This part carries 96 pipette tips inside a box and lifts out by hand for washing. Take the centre of its top face as datum.

Tips hang by collars of 8.4 to 8.8 mm in 7.9 mm holes, 8 x 12 at 9 mm pitch. A pipette presses a row of twelve with 150 N; sag is 1 mm at most.

The box's walls stand at y ±40.6 and x ±58.9 at z −11.4, opening upward at 3°, with corners of R8.6. Seats at z −13 reach 2.6 mm in from the walls, at every 9 mm from the centre lines, to x ±45 and y ±27. Grooves 6.4 wide and 0.25 deep, edges at 45°, lie at z −11.4, at x ±40.5 in the long walls and y ±22.5 in the end walls. Pull-out force: 5 to 20 N.

Fingers reach in through rim notches mid long sides, 30 wide at z 3 and 4.5 deep. The shut lid's walls are at y ±40.9 there.

Steam at 121 °C; 200,000 a year.

Sag decides the section. A plate alone would have to be very thick, so I use 1.5 mm of plate over a grid of ribs that reaches the seats at z −13. The holes leave 1.1 mm between them, which holds the ribs to 0.9 mm. Over the 76 mm span that gives about 0.5 mm of sag, to be tested.

It is injection moulded in PP, which takes the steam and can also be the spring. Two slits free each of eight tongues in the 1.4 mm skirt, opposite the grooves. Their barbs move in 0.3 mm to come out, about 0.7% strain, and slope both ways so that a straight pull releases them. The skirt's lower edge tapers as a lead-in.

Two tabs, 23 mm wide and 6 mm high, stand at the notches for the fingers. The holes and ribs are drafted 0.5° toward the core, and 24 bosses at rib crossings give the ejectors something to push on.

The part in CadQuery (millimetres):

```python
"""Tray. The origin is the middle of the top face.

RIM_Z, TRAY_Z, PART_Z, SEAT_Z and the z of wall_y are heights over the underside of the box's base.
"""

import cadquery as cq
from math import radians, tan

RIM_L, RIM_W, RIM_R = 121.5, 85, 10.5
RIM_Z, TRAY_Z = 68.5, 65.5
BASE_DRAFT = 3
BASE_WALL = 1.5
RIB_DRAFT = 0.5
ROOT_R = 0.4
PART_DROP = 7
GROOVE_DEPTH = 0.25
COLUMNS, ROWS, PITCH = 12, 8, 9  # pitch 9
HOLE_D = 7.9
TAB_W, TAB_H, TAB_T, TAB_SLOPE, TAB_R = 23, 6, 1.6, 57, 4
PLATE_T, TRAY_H, TRAY_WALL, GRID_T, BOSS_D = 1.5, 13, 1.4, 0.9, 2.2  # plate, skirt, rib grid and ejector bosses
TRAY_DRAFT, TRAY_PLAY, LEAD_IN = 0.5, 0.25, 1.6
TONGUE_XS, TONGUE_YS = (-40.5, 40.5), (-22.5, 22.5)  # spring tongues that hold the tray, near the corners, where the base is stiff
TONGUE_W, TONGUE_GAP = 5.4, 1.1
BARB_PRESS, BARB_LAND = 0.05, 0.4  # the barbs press on the grooves' floors and centre the tray


def lean(height, draft):
    return height * tan(radians(draft))


def wall_y(z):
    """Half the base's outside width at height z, under the parting line."""
    return RIM_W / 2 - lean(PART_Z - z, BASE_DRAFT)


PART_Z = RIM_Z - PART_DROP
SEAT_Z = TRAY_Z - TRAY_H
TRAY_W = 2 * (wall_y(SEAT_Z + LEAD_IN) - BASE_WALL - TRAY_PLAY)
TRAY_L, TRAY_R = TRAY_W + RIM_L - RIM_W, RIM_R - (RIM_W - TRAY_W) / 2
GRID_XS, GRID_YS = ([PITCH * (i - count / 2) for i in range(1, count)] for count in (COLUMNS, ROWS))
GROOVE_Y = wall_y(SEAT_Z + LEAD_IN + BARB_LAND + GROOVE_DEPTH) - BASE_WALL + GROOVE_DEPTH
TAB_Y = (TRAY_W - TAB_T) / 2 - lean(TRAY_H + TAB_H, TRAY_DRAFT)
TONGUE_ROOT = -PLATE_T - ROOT_R - 0.1


def block(length, width, radius, z0, z1, draft, inset=0, edge=0):
    """A block with round corners that narrows from z0 to z1, where its edge may be rounded."""
    outline = cq.Sketch().rect(length - 2 * inset, width - 2 * inset).vertices().fillet(radius - inset)
    plane = cq.Plane(origin=(0, 0, z0), xDir=(1, 0, 0), normal=(0, 0, z1 - z0))
    part = cq.Workplane(plane).placeSketch(outline).extrude(abs(z1 - z0), taper=draft)
    if edge:
        part = part.faces(">Z" if z1 > z0 else "<Z").edges().fillet(edge)
    return part


def prism(outline, width):
    """An outline of (y, z) points, extruded evenly along X."""
    return cq.Workplane("YZ").polyline(outline).close().extrude(width / 2, both=True)


def rib(outline, thickness, z0, z1):
    """A rib with an outline of (y, z) points, drafted from its thickness at z0 toward z1."""
    thin = thickness / 2 - lean(abs(z1 - z0), RIB_DRAFT)
    return (
        cq.Workplane("XZ")
        .polyline([(-thickness / 2, z0), (thickness / 2, z0), (thin, z1), (-thin, z1)])
        .close()
        .extrude(RIM_L, both=True)
        .intersect(prism(outline, 2 * thickness))
    )


def turned(angle, x, y=0):
    """The place (x, y), turned about Z."""
    return cq.Location((0, 0, 0), (0, 0, 1), angle) * cq.Location((x, y, 0))


def on_walls(xs, ys):
    """Places for what is drawn on the rear wall: at xs on both long walls, at ys on both end walls."""
    ends = (RIM_L - RIM_W) / 2
    return [turned(a, x) for a in (0, 180) for x in xs] + [turned(a, y, ends) for a in (90, 270) for y in ys]


def copies(part, places):
    """The part at each of the places."""
    shape = part.val()
    return cq.Workplane("XY").pushPoints(places).eachpoint(lambda place: shape.moved(place))


def deck(z):
    """The tray's outside, from its widest line up to z."""
    return block(TRAY_L, TRAY_W, TRAY_R, LEAD_IN - TRAY_H, z, TRAY_DRAFT)


crest = LEAD_IN - TRAY_H

# Plate and skirt, with a lead-in at its lower edge
tray = deck(TAB_H).union(block(TRAY_L, TRAY_W, TRAY_R, crest, -TRAY_H, 5))
tray = tray.cut(block(TRAY_L, TRAY_W, TRAY_R, -TRAY_H, -PLATE_T, TRAY_DRAFT, TRAY_WALL, ROOT_R))

# Two grip tabs stay standing over the plate
tab_top = TAB_W / 2 - TAB_H / tan(radians(TAB_SLOPE))
side = (
    cq.Workplane("XZ")
    .polyline([
        (-RIM_L / 2, -TRAY_H), (RIM_L / 2, -TRAY_H), (RIM_L / 2, 0), (TAB_W / 2, 0),
        (tab_top, TAB_H), (-tab_top, TAB_H), (-TAB_W / 2, 0), (-RIM_L / 2, 0),
    ])
    .close()
    .extrude(RIM_W, both=True)
    .edges("|Y and >Z")
    .fillet(TAB_R)
)
tray = tray.intersect(side)
tray = tray.cut(block(2 * TAB_W, 2 * TAB_Y - TAB_T, 1, TAB_H, 0, TRAY_DRAFT, edge=ROOT_R))

# Eight tongues in the skirt, each with a barb whose sloped top cams out under a firm pull
end, tip = TRAY_W / 2 - TRAY_WALL / 2, GROOVE_Y + BARB_PRESS
gap = [(end - 2, -TRAY_H), (tip, -TRAY_H), (tip, TONGUE_ROOT), (end - 2, TONGUE_ROOT)]
barb = [(end, -TRAY_H), (end + 0.5, -TRAY_H), (tip, crest), (tip, crest + BARB_LAND), (end, crest + BARB_LAND + tip - end)]
tongues = on_walls(TONGUE_XS, TONGUE_YS)
gap_x = (TONGUE_W + TONGUE_GAP) / 2
gaps = [place * cq.Location((x, 0, 0)) for place in tongues for x in (-gap_x, gap_x)]
tray = tray.union(copies(prism(barb, TONGUE_W), tongues))
tray = tray.cut(copies(rib(gap, TONGUE_GAP, -TRAY_H, -PLATE_T), gaps))

# Rib grid between the holes
for places, across, turn in ((GRID_XS, TRAY_W, 0), (GRID_YS, TRAY_L, 90)):
    y = (across - TRAY_WALL) / 2
    wall = rib([(-y, -TRAY_H), (y, -TRAY_H), (y, -PLATE_T), (-y, -PLATE_T)], GRID_T, -PLATE_T, -TRAY_H)
    tray = tray.union(copies(wall, [turned(turn, x) for x in places]))

# Ejector bosses at every second crossing
bosses = (
    cq.Workplane("XY", origin=(0, 0, -TRAY_H))
    .rarray(2 * PITCH, 2 * PITCH, COLUMNS // 2, ROWS // 2)
    .circle(BOSS_D / 2)
    .extrude(TRAY_H - PLATE_T, taper=-RIB_DRAFT)
)
tray = tray.union(bosses)

# Tip holes
holes = (
    cq.Workplane("XY")
    .rarray(PITCH, PITCH, COLUMNS, ROWS)
    .circle(HOLE_D / 2)
    .extrude(-PLATE_T, taper=-RIB_DRAFT)
)
tray = tray.cut(holes)

result = tray
```
